- What it does: pads the tight 90 degree pipe bends on a sports walker, where players bump them.
- Bend: 49 mm across (50.6 on four of them), on a centre-line radius of 44.5 mm. A 56 mm hub shoulder reaches 3 mm into the turn at both ends, or on two of the bends at one end. On the four thicker bends it is 57.6 mm and tapers off over 12 mm.
- The padding is built up from equal pieces. Sixteen bends take 46 a year: three on each of fourteen, and two on the others, which are padded over only 60 degrees.
- Neighbours: straight foam sleeves, 68 mm outside, which start square at the ends of the bend. The surface should run on without a step.
- The pipework is already cemented together, so nothing can be threaded over an end.
- Tape will be wound over 39 of the 46 pieces; the other seven stay bare. The end faces are glued to each other and to the sleeves that they meet. The padding carries no load but knocks.

Three pieces to a quarter turn means 30 degrees each. Slit pipe insulation, 68 mm outside with a 10.5 mm wall, matches the sleeves and opens sideways over a closed frame. It only has to be sawn, then recessed at the ends and trimmed at the sleeves with a knife.

Both ends are mitred at 15 degrees, so that neighbours meet face to face. The length on the centre line is 2 × 44.5 × sin 15° = 23.0 mm. That leaves 4.8 mm at the inside of the turn and 41.3 mm at the outside.

The mitred face is an oval, 68 / cos 15° = 70.4 mm long. Against a sleeve's round end it would stand 1.2 mm proud at the inside and the outside of the turn, so that edge is trimmed flush with a knife once the glue has set. Between two pieces the ovals match and need no trimming, so the model shows the piece as it is before it is glued in.

A straight piece strays from the curve by 44.5 × (1 − cos 15°) = 1.5 mm, which the foam takes up. Two pieces to a bend would stray 3.4 mm.

The 47 mm bore springs open over the 49 mm bend, and the slit gapes 7 mm, or 12 mm on the four thicker bends. That grips only lightly, so contact cement on the end faces holds the pieces, taped or bare. The slit lies on the short side, where there is least to open and the turn hides it.

A plain bore would have no room for the hub shoulders: at 56 mm they would stand 4.5 mm into the foam and lift the surface. So the bore has a recess at each end, 56 mm across and 3 mm deep from the mitred face. Every piece has it at both ends, and fits anywhere, either way round. Where two pieces meet, the recesses leave a hollow 6 mm wide, and the end faces are still 6 mm wide for the cement. On the four thicker bends, the end next to a hub is pared further with a knife before the piece is fitted: to 57.6 mm across at the face, which is 5.3 mm into the wall in all, running out over 12 mm. That leaves 6 mm of foam over the shoulder, or 5.2 mm on those four.

The model, in FreeCAD:

```python
"""Gore. A slice of insulation, mitred at both ends and short on its +x side."""

import math
import FreeCAD as App
import Part
from FreeCAD import Vector

QUARTER_R = 44.5
HUB_D, HUB_SHOULDER = 56, 3  # the shoulder's reach into the bend
FOAM_D, FOAM_WALL, SLIT = 68, 10.5, 1  # its bore is sprung open on the pipe
GORE = 30  # a quarter bend is padded with three mitred gores


def insulation(d, wall, slit=0):
    """The section of pipe insulation, with its slit `slit` degrees from x."""
    outer = Part.Face(Part.Wire(Part.makeCircle(d / 2)))
    bore = Part.Face(Part.Wire(Part.makeCircle(d / 2 - wall)))
    gap = Part.makePlane(d, SLIT, Vector(0, -SLIT / 2, 0))
    gap.rotate(Vector(0, 0, 0), Vector(0, 0, 1), slit)
    return outer.cut(bore).cut(gap).Faces[0]


GORE_L = 2 * QUARTER_R * math.sin(math.radians(GORE / 2))

section = insulation(FOAM_D, FOAM_WALL)
section.translate(Vector(0, 0, -GORE_L))
gore = section.extrude(Vector(0, 0, 3 * GORE_L))

# The mitre planes meet at the centre of the bend
centre_x = QUARTER_R * math.cos(math.radians(GORE / 2))
rise = FOAM_D * math.tan(math.radians(GORE / 2))
wedge = Part.Face(Part.makePolygon([
    Vector(centre_x, -FOAM_D, GORE_L / 2),
    Vector(-FOAM_D, -FOAM_D, GORE_L + rise),
    Vector(-FOAM_D, -FOAM_D, -rise),
    Vector(centre_x, -FOAM_D, GORE_L / 2),
])).extrude(Vector(0, 2 * FOAM_D, 0))
gore = gore.common(wedge)

# Room for a hub's shoulder at either end. An edge that meets a sleeve is trimmed flush once it is glued
for z, angle in ((0, -GORE / 2), (GORE_L, GORE / 2)):
    shoulder = Part.makeCylinder(HUB_D / 2, 2 * HUB_SHOULDER, Vector(0, 0, -HUB_SHOULDER))
    shoulder.Placement = App.Placement(Vector(0, 0, z), App.Rotation(Vector(0, 1, 0), angle))
    gore = gore.cut(shoulder)

result = gore
Part.show(result)
```
